A robot carries baskets over hot washing tanks. Two of these parts hang from its arm, one near each end of a basket, and pick up its two handles without any moving parts on them. Eight a year.

The handles are level 12 mm rods, 400 mm apart, and run square to your part. Take the midpoint between the handles' centres, when carried, as datum. The arm ends in a 40 mm square tube centred 216 mm above it; your part is welded flat against the tube's end.

To let go, the robot sets the basket down, sinks another 100 mm and steps 50 mm sideways, toward the left. To pick up, it does the reverse. The handles may be 3 mm off to either side. Basket and load weigh 60 kg over four hooks; assume that two may carry it all. It works in alkaline vapour, dips into the baths and drips on clean parts, so it must wash off easily.

The robot's own moves do the gripping, so each handle needs only an open hook. Both hooks and the bar that joins them are one profile, laser-cut from 8 mm stainless 316 and polished, with no joints to trap liquid.

Each hook is a V with flanks 25 mm to either side. A handle that is 3 mm off slides to the bottom and hangs centred. Only the right flank ends free; its tip stands 33 mm from the handle's centre. With the rod's 6 mm radius and the 3 mm that it may be off, that asks for a 42 mm sidestep, and the robot makes 50.

On the left a leg 30 mm wide rises to the bar. The bar's underside is 186 mm above the handles' centres, so the 100 mm overrun leaves 80 mm above the rod. The bar is 60 mm high, 10 mm more than the tube above and below, for the weld.

If two hooks take everything, each leg sees 294 N x 40 mm / 1,200 mm³ = 9.8 MPa of bending and 294 N / 240 mm² = 1.2 MPa of pull, 11 MPa in all.

The model, in build123d:

```python
"""Hook yoke. Two V hooks that open toward +x.

z is up from the floor: the carried handles' centres, the brief's datum, are at z = 2924, with x = 0 midway between them. The plate's middle is at y = 0.
"""

import math
from build123d import *

def row(count, pitch, middle=0):
    """Evenly spaced places about a middle."""
    return [middle + (i - (count - 1) / 2) * pitch for i in range(count)]


CUT = Mode.SUBTRACT
REST_Z = 1000
BASKET_H = 850
BAIL_D = 12
BAIL_X = 200
HANDLE_Z = BASKET_H - BAIL_D / 2
RAISED = 1080
SPREADER_Z = 3140
YOKE_T = 8
HOOK_V = 25
HOOK_LEG = 30


def prism(plane, outline, length, holes=(), rounds=0, mode=Mode.ADD):
    """An outline on a plane, extruded along the plane's normal."""
    with BuildSketch(plane) as section:
        Polygon(*outline, align=None)
        if rounds:
            fillet(section.vertices(), rounds)
        for hole in holes:
            Polygon(*hole, align=None, mode=CUT)
    extrude(section.sketch, length, dir=plane.z_dir, mode=mode)


apex = REST_Z + RAISED + HANDLE_Z - BAIL_D / math.sqrt(2)
under, top = SPREADER_Z - 30, SPREADER_Z + 30
hooks = [p for x in row(2, 2 * BAIL_X) for p in ((x - HOOK_V - HOOK_LEG, under), (x - HOOK_V - HOOK_LEG, apex), (x - HOOK_V, apex - HOOK_V), (x + 5, apex - HOOK_V), (x + HOOK_V + 8, apex + 5),
                                                 (x + HOOK_V + 8, apex + HOOK_V), (x + HOOK_V, apex + HOOK_V), (x, apex), (x - HOOK_V, apex + HOOK_V), (x - HOOK_V, under))]
with BuildPart() as yoke:
    prism(Plane.XZ.offset(-YOKE_T / 2), [*hooks[1:-1], (BAIL_X - HOOK_V, top), (-BAIL_X - HOOK_V - HOOK_LEG, top)], YOKE_T, rounds=2)

result = yoke.part
```
